A ten-turn potentiometer tells our actuator where its rod is. This gear turns the potentiometer, and it must never drive it past its ten turns.

The potentiometer's shaft is 6 mm, with a flat 2.5 mm from the axis over its last 5.5 mm. Measured from the shaft's end toward the potentiometer, its threaded neck begins at 6 mm. The driving pinion has 20 teeth of module 0.5 and 20° pressure angle, at 26.5 mm centres. Its teeth reach from 1 mm beyond the shaft's end to 4 mm along the shaft. Where they stop beyond the end, a 16 mm collar follows on the same axis. The pinion is steel, its teeth are 0.06 mm thinner than half the pitch, and its roots lie 0.625 mm inside the pitch circle. A steel bracket holds the centres.

The pinion makes 41.6 turns over the 304 mm between the rod's stops. The only load is the potentiometer's friction, at about 110 rpm. Position should be good to 0.1 mm of rod travel as far as this gear's backlash goes. It works at -40 to +85 °C, beside greased gears. Quantity: 20,000 a year.

At 26.5 mm centres the wheel gets 2 x 26.5 / 0.5 - 20 = 86 teeth. The potentiometer then makes 41.6 x 20 / 86 = 9.7 turns between the stops, inside its ten.

With so little load, plastic is enough, and I mould the wheel in acetal, teeth and flatted bore included.

The toothed disc is 2.5 mm thick and ends level with the shaft's end. It cannot go 1 mm further, because its 21.9 mm tip radius overlaps the pinion's collar, which stands 1 mm away. A 10.5 mm hub extends the bore to 5.5 mm, the whole length of the flat, and stops 0.5 mm short of the threaded neck. The hub's 2.3 mm wall is close to the disc's thickness, so the two cool alike. The hub has 1° of draft.

The bore is 5.9 mm, so the wheel presses onto the shaft without a screw.

The pair has 0.19 mm of backlash. On a 135 mm pitch circumference, at 31.4 mm of rod travel a turn, that is 0.04 mm at the rod.

Teeth without a profile shift would fail at +85 °C. From 20 °C their 22 mm tip radius grows by 0.16 mm and the centres by only 0.02 mm, which uses up the 0.125 mm of clearance at the pinion's roots, so the teeth would bottom and bind. I therefore set the whole tooth profile 0.1 mm inward, to a 21.9 mm tip radius, with teeth 0.07 mm thinner at the pitch circle. That gives 0.225 mm of clearance at 20 °C, of which the heat takes 0.14 mm. The price is backlash: 0.19 mm instead of 0.12 mm, and 0.29 mm at -40 °C, which is 0.07 mm at the rod and still inside the 0.1 mm.

The part in build123d (millimetres):

```python
"""Sensor wheel. Z = 0 is the hub's end, 5.5 mm along the shaft; Z runs toward the shaft's end, which is at Z = 5.5."""

from math import acos, cos, degrees, pi, radians, sin, tan
from build123d import *

CUT = Mode.SUBTRACT
CENTRE = (0, 0)


def polar(r, angle, start=CENTRE):
    return start[0] + r * cos(radians(angle)), start[1] + r * sin(radians(angle))


DRAFT = 1
SHAFT_D = 6
SHAFT_FLAT = 2.5
SENSOR_WHEEL = (0.5, 86)
PRESSURE_ANGLE = 20
BACKLASH = 0.12  # of the pair, before the shift
SHIFT = 0.1  # sets the tooth profile inward, so that the acetal has room to grow at +85 °C


def post(d, z0, z1, places=(CENTRE,), mode=Mode.ADD, draft=DRAFT):
    """A cone that is d across at z0 and grows by its draft toward z1."""
    for place in places:
        plane = Plane((*place, z0), z_dir=(0, 0, z1 - z0))
        add(Solid.make_cone(d / 2, d / 2 + abs(z1 - z0) * tan(radians(draft)), abs(z1 - z0), plane), mode=mode)


def teeth(gear, z0, z1, mode=Mode.ADD):
    """Involute spur teeth with round roots, the first on +X."""
    module, count = gear
    pitch, pressure = module * count / 2, radians(PRESSURE_ANGLE)
    base, foot, tip = pitch * cos(pressure), pitch - 1.05 * module - SHIFT, pitch + module - SHIFT
    start, step = max(base, foot), 360 / count

    def flank(r, middle, side):
        roll = acos(min(base / r, 1))
        half = ((pi * module - BACKLASH) / 4 - SHIFT * tan(pressure)) / pitch + tan(pressure) - pressure - tan(roll) + roll
        return polar(r, middle + side * degrees(half))

    with BuildSketch(Plane.XY.offset(z0)) as outline:
        with BuildLine():
            edges = []
            for middle in (k * step for k in range(count)):
                for side in (-1, 1):
                    edges.append(Edge.make_three_point_arc(*[flank(r, middle, side) for r in (start, pitch, tip)]))
                    if foot < start:
                        edges.append(Edge.make_line(flank(foot, middle, side), flank(start, middle, side)))
                edges.append(Edge.make_line(flank(tip, middle, -1), flank(tip, middle, 1)))
                root = polar(pitch - 1.25 * module - SHIFT, middle + step / 2)
                edges.append(Edge.make_three_point_arc(flank(foot, middle, 1), root, flank(foot, middle + step, -1)))
            add(edges)
        make_face()
    extrude(outline.sketch, z1 - z0, dir=(0, 0, 1), mode=mode)


def flatted(d, flat, z0, z1, mode=Mode.ADD):
    with BuildSketch(Plane.XY.offset(z0)) as section:
        Circle(d / 2)
        with Locations((0, flat + d / 2)):
            Rectangle(d, d, mode=CUT)
    extrude(section.sketch, z1 - z0, mode=mode)


with BuildPart() as part:
    teeth(SENSOR_WHEEL, 3, 5.5)
    post(SHAFT_D + 4.5, 0, 3)
    flatted(SHAFT_D - 0.1, SHAFT_FLAT, 0, 5.5, CUT)

result = part.part
```
